On top of a servo motor sits a box that turns the winding's leads into a power socket facing sideways. Datum: the middle of its flat seat on the motor; z up, y toward the plug.

- Seat: bare metal, 52 × 57, M4 threads at (±21, ±21). It earths the box.
- Leads: through a grommet, 19 across, at (2.5, 1); an earth terminal, 9 across, is screwed down at (−6.5, −12).
- Socket: axis along y at z = 34.5, flange 38 square on a face at y = 31.5, M3 screws at ±15, tail 26 across and 10 long.
- Lid: meets a 45° plane that rises toward the plug through z = 32 at y = 0; 39.2 wide, M3 screws at x = ±16.6, 1.3 up the slope. Contacts are pushed in through this opening.

The plug weighs 0.25 kg and ends 97 from the socket's face. Dust-tight and jet-proof, IP65. 3,000 a year.

A hollow box with openings on three sides, 3,000 times a year, is a die casting. In A380 it also conducts to earth. A slide forms the socket's side; the room for the leads widens upward, so its core draws out through the sloping top.

The base is 50 square and 4.5 thick, with a low plinth cut back round the screw heads. The body above is 40 wide. The room for the leads is 25 × 28.4, just enough for the grommet and the earth terminal side by side. A throat carries the socket's flange out past the base.

The base is milled flat for the earth contact. Its round groove, 35 to 39 across and 1.15 deep, squeezes a 1.5 cord by 0.35 and lies inside the screws, so their holes need no seal. The socket and lid screws go into blind M3 threads.

The model, in CadQuery:

```python
"""Connector housing."""

import math
import cadquery as cq

STOCK = 0.5  # left on die castings where they are machined
DRAFT = 1.5
PITCH = {2.5: 0.45, 3: 0.5, 4: 0.7, 5: 0.8, 6: 1}
CLEARANCE = {2.5: 2.9, 3: 3.4, 4: 4.5, 5: 5.5, 6: 6.4}
BASE, BASE_T, BASE_R, PLINTH, PLINTH_H, PLINTH_SLOPE, BASE_SCREW, SCREW_ROOM = 50, 4.5, 4, 47, 6.5, 20, 21, 3.8
BOX_W, BOX_FRONT, BOX_BACK, BOX_CORNER, BOX_DRAFT = 40, 15, 21, 11, 1
SPLIT_Z, SPLIT_ANGLE, LID_FRONT = 32, 45, 14
SOCKET_Z, SOCKET_Y, THROAT_W, SOCKET_SCREW = 34.5, 31.5, 35, 15
ROOM, ROOM_R, ROOM_Y = (25, 28.4), 5.5, -3.4
INSERT_ROOM, INSERT_DEPTH, PASSAGE, PASSAGE_DROP = 28.5, 13.5, (23, 20.5), 2.5
BASE_RING = 35
BASE_GROOVE_W = 2
BASE_GROOVE_DEPTH = 1.15
DOME_W = 27
LID_SCREW = (16.6, 1.3)
POWER_FLANGE = 38


def polar(radius, angle):
    return radius * math.cos(math.radians(angle)), radius * math.sin(math.radians(angle))


def lean(depth, angle=DRAFT):
    return depth * math.tan(math.radians(angle))


def corners(x, y):
    return [(x, y), (-x, y), (-x, -y), (x, -y)]


LID_SCREWS = [(side * LID_SCREW[0], LID_SCREW[1]) for side in (1, -1)]
SLOPE = cq.Plane(origin=(0, 0, SPLIT_Z), xDir=(1, 0, 0), normal=(0, *polar(1, 90 + SPLIT_ANGLE)))
SOCKET_SEAT = cq.Plane(origin=(0, SOCKET_Y, SOCKET_Z), xDir=(-1, 0, 0), normal=(0, 1, 0))


def rounded_rect(width, height, radius):
    return cq.Sketch().rect(width, height).vertices().fillet(radius).reset()


def side_prism(points):
    """A prism right across the part, from its outline in the YZ plane."""
    return cq.Workplane("YZ").polyline(points).close().extrude(BASE, both=True)


def drill_depth(size, thread):
    """Depth of the tap drill's full diameter under a thread of that length."""
    return thread + 2 * PITCH[size]


def tapped_holes(plane, points, size, thread):
    """Blind threads below the plane, at their major diameter, and the tap drill's holes beyond them."""
    drill, depth = (size - PITCH[size]) / 2, drill_depth(size, thread)
    hole = (
        cq.Workplane("XZ")
        .polyline([(0, 0), (size / 2, 0), (size / 2, -thread), (drill, -thread), (drill, -depth), (0, -depth - lean(drill, 20))])
        .close()
        .revolve(360, (0, 0, 0), (0, 1, 0))
        .val()
    )
    return cq.Workplane(plane).pushPoints(points).eachpoint(lambda loc: hole.moved(loc), True)


BASE_SCREWS = corners(BASE_SCREW, BASE_SCREW)
THROAT_LOW = SOCKET_Z - POWER_FLANGE / 2
SOCKET_SCREWS = corners(SOCKET_SCREW, SOCKET_SCREW)
SOCKET_THREAD, LID_THREAD = 6, 7


def box_plan(width, front, back, corner, radius):
    right = [(DOME_W / 2, -back), (width / 2, -corner), (width / 2, front)]
    points = right + [(-x, y) for x, y in reversed(right)]
    return cq.Sketch().polygon([*points, points[0]]).vertices().fillet(radius).reset()


def lead_room():
    sections = []
    for z in (-STOCK, SPLIT_Z + LID_FRONT):
        grow = lean(z, DRAFT)
        plan = rounded_rect(ROOM[0] + 2 * grow, ROOM[1] + 2 * grow, ROOM_R + grow)
        sections.append(plan.moved(cq.Location(cq.Vector(0, ROOM_Y, z))))
    return cq.Workplane("XY").placeSketch(*sections).loft(ruled=True)


def socket_room():
    """For the socket's tail, and on to the room for the leads."""
    tail = (
        cq.Workplane("XZ", origin=(0, SOCKET_Y, SOCKET_Z))
        .placeSketch(rounded_rect(INSERT_ROOM, INSERT_ROOM, 5))
        .extrude(INSERT_DEPTH, taper=2)
    )
    passage = (
        cq.Workplane("XZ", origin=(0, SOCKET_Y - INSERT_DEPTH, SOCKET_Z - PASSAGE_DROP))
        .placeSketch(rounded_rect(*PASSAGE, 3))
        .extrude(SOCKET_Y - INSERT_DEPTH - 5, taper=2)
    )
    return tail.union(passage)


def connector_housing_casting():
    top, far = SOCKET_Z + POWER_FLANGE / 2, SOCKET_Y + 5
    body = (
        cq.Workplane("XY", origin=(0, 0, BASE_T))
        .placeSketch(box_plan(BOX_W, BOX_FRONT, BOX_BACK, BOX_CORNER, 1.5))
        .extrude(SPLIT_Z + BOX_FRONT, taper=BOX_DRAFT)
    )
    # the throat
    throat = (
        cq.Workplane("XY", origin=(0, BOX_FRONT - 5, THROAT_LOW - 1))
        .rect(THROAT_W, SOCKET_Y - BOX_FRONT, centered=(True, False))
        .extrude(POWER_FLANGE - 1, taper=BOX_DRAFT)
    )
    # the socket's flange
    flange = (
        cq.Workplane("XY", origin=(0, BASE / 2, THROAT_LOW - 1))
        .rect(POWER_FLANGE, far - BASE / 2, centered=(True, False))
        .extrude(POWER_FLANGE + 0.5, taper=BOX_DRAFT)
        .edges("|Y")
        .edges(">Z")
        .fillet(3)
        .cut(cq.Workplane(SOCKET_SEAT).rect(2 * BASE, 2 * BASE).extrude(BASE))
    )
    base = (
        cq.Workplane("XY", origin=(0, 0, -STOCK))
        .placeSketch(rounded_rect(BASE, BASE, BASE_R))
        .extrude(BASE_T + STOCK, taper=DRAFT)
    )
    plinth_plan = (
        cq.Sketch()
        .rect(PLINTH, PLINTH)
        .push(corners(BASE_SCREW + SCREW_ROOM, BASE_SCREW + SCREW_ROOM))
        .rect(4 * SCREW_ROOM, 4 * SCREW_ROOM, mode="s")
        .reset()
        .vertices(cq.selectors.BoxSelector((-BASE_SCREW, -BASE_SCREW, -1), (BASE_SCREW, BASE_SCREW, 1)))
        .fillet(SCREW_ROOM)
        .reset()
    )
    plinth = (
        cq.Workplane("XY", origin=(0, 0, BASE_T))
        .placeSketch(plinth_plan)
        .extrude(PLINTH_H - BASE_T, taper=PLINTH_SLOPE)
    )
    return (
        body.union(throat)
        .union(flange)
        .cut(side_prism([(-BASE, SPLIT_Z - BASE), (LID_FRONT + 0.3, SPLIT_Z + LID_FRONT + 0.3), (LID_FRONT + 0.7, top + 5), (-BASE, top + 5)]))
        .cut(side_prism([(BOX_FRONT - lean(PLINTH_H - BASE_T, BOX_DRAFT), PLINTH_H),
                         (BOX_FRONT - lean(THROAT_LOW - 0.4 - BASE_T, BOX_DRAFT), THROAT_LOW - 0.4),
                         (far, THROAT_LOW + 0.1), (far, PLINTH_H)]))
        .union(base)
        .union(plinth)
        .cut(side_prism([(BOX_FRONT, PLINTH_H), (BASE / 2, PLINTH_H - 0.3), (BASE / 2, PLINTH_H)]))
        .cut(lead_room())
        .cut(socket_room())
    )


box = (
    connector_housing_casting()
    .cut(cq.Workplane("XY").rect(2 * BASE, 2 * BASE).extrude(-BASE))
    .cut(
        cq.Workplane("XY", origin=(0, ROOM_Y, 0))
        .circle(BASE_RING / 2 + BASE_GROOVE_W)
        .circle(BASE_RING / 2)
        .extrude(BASE_GROOVE_DEPTH)
    )
    .cut(cq.Workplane("XY").pushPoints(BASE_SCREWS).circle(CLEARANCE[4] / 2).extrude(BASE_T))
    .cut(tapped_holes(SOCKET_SEAT, SOCKET_SCREWS, 3, SOCKET_THREAD))
    .cut(tapped_holes(SLOPE, LID_SCREWS, 3, LID_THREAD))
)

result = box
```
